A two-piece clamp joins a drone's landing leg to the cross tube that stops the legs from spreading. This is the half behind the joint plane.

- Leg tube: 20.6 mm diameter. Cross tube: 15.9 mm diameter. Their axes meet in the joint plane at 72°.
- The cross tube ends 14 mm from the crossing of the axes.
- Neither tube may be drilled here.
- The pull along the cross tube reaches 300 N in a hard landing.
- The front half follows this one's fixing positions, and is fitted and removed with a hand tool.
- Wet soil, fertiliser and sunlight.
- 12,000 a year.

Two half-round troughs at 72° are awkward to machine but come straight out of a mould that opens at the joint plane, and 12,000 a year pays for it. I use PA6-GF30 for stiffness under clamping.

The leg's trough is 40 mm long. The other reaches 42 mm from the crossing, so it grips 28 mm of the cross tube. Walls are 3 mm. The joint face stands back 0.3 mm from the axes' plane, so that the screws squeeze the tubes before the halves can meet.

Four round bosses stand beside the cross tube, two near the clamp's far end and two close to the leg. Each is nearly 8 mm deep with a 2.4 mm hole, into which a 2.9 mm tapping screw cuts its own thread; no inserts or nuts are needed. Grip against the 300 N pull relies on friction and must be proven by a pull test.

CAD program (CadQuery, mm):

```python
"""Tee back."""

import math
import cadquery as cq

DRAFT = 1
SKID_D = 20.637
LEG_X = 175
LEG_Y = 122
KNEE_Z = 340
SKID_X, SKID_Y, SKID_Z = 316, 236, 17
BRACE_D = 15.875
TEE_REACH = 42
TEE_WALL = 3
TEE_SLIT = 0.3
TEE_LUGS = [(37, 13.5), (37, -13.5), (21, 13.5), (13, -13.5)]

LEG_UP = cq.Vector(LEG_X - SKID_X, LEG_Y - SKID_Y, KNEE_Z - SKID_Z).normalized()
TEE_LEG = cq.Vector(-LEG_UP.y, math.hypot(LEG_UP.x, LEG_UP.z), 0)
LEG_PLANE = cq.Plane(origin=(0, 0, 0), xDir=(0, 0, 1), normal=TEE_LEG)

side = -1
lug = 8
hole = 2.4

tee = (
    cq.Workplane(LEG_PLANE)
    .cylinder(40, SKID_D / 2 + TEE_WALL)
    .union(cq.Workplane("YZ").circle(BRACE_D / 2 + TEE_WALL).extrude(TEE_REACH))
    .cut(cq.Workplane("XY").workplane(offset=side * TEE_SLIT).rect(100, 100).extrude(-side * 20))
)

lug_length = lug - TEE_SLIT
lug_boss = cq.Solid.makeCone(
    4,
    4 - lug_length * math.tan(math.radians(DRAFT)),
    lug_length,
    cq.Vector(0, 0, side * TEE_SLIT),
    cq.Vector(0, 0, side),
)
tee = tee.union(
    cq.Workplane("XY").pushPoints(TEE_LUGS).eachpoint(lambda loc: lug_boss.moved(loc), True)
)

tee = (
    tee.cut(cq.Workplane(LEG_PLANE).cylinder(60, SKID_D / 2))
    .cut(cq.Workplane("YZ").circle(BRACE_D / 2).extrude(50))
    .cut(cq.Workplane("XY").pushPoints(TEE_LUGS).circle(hole / 2).extrude(side * (lug + 1)))
)

result = tee
```
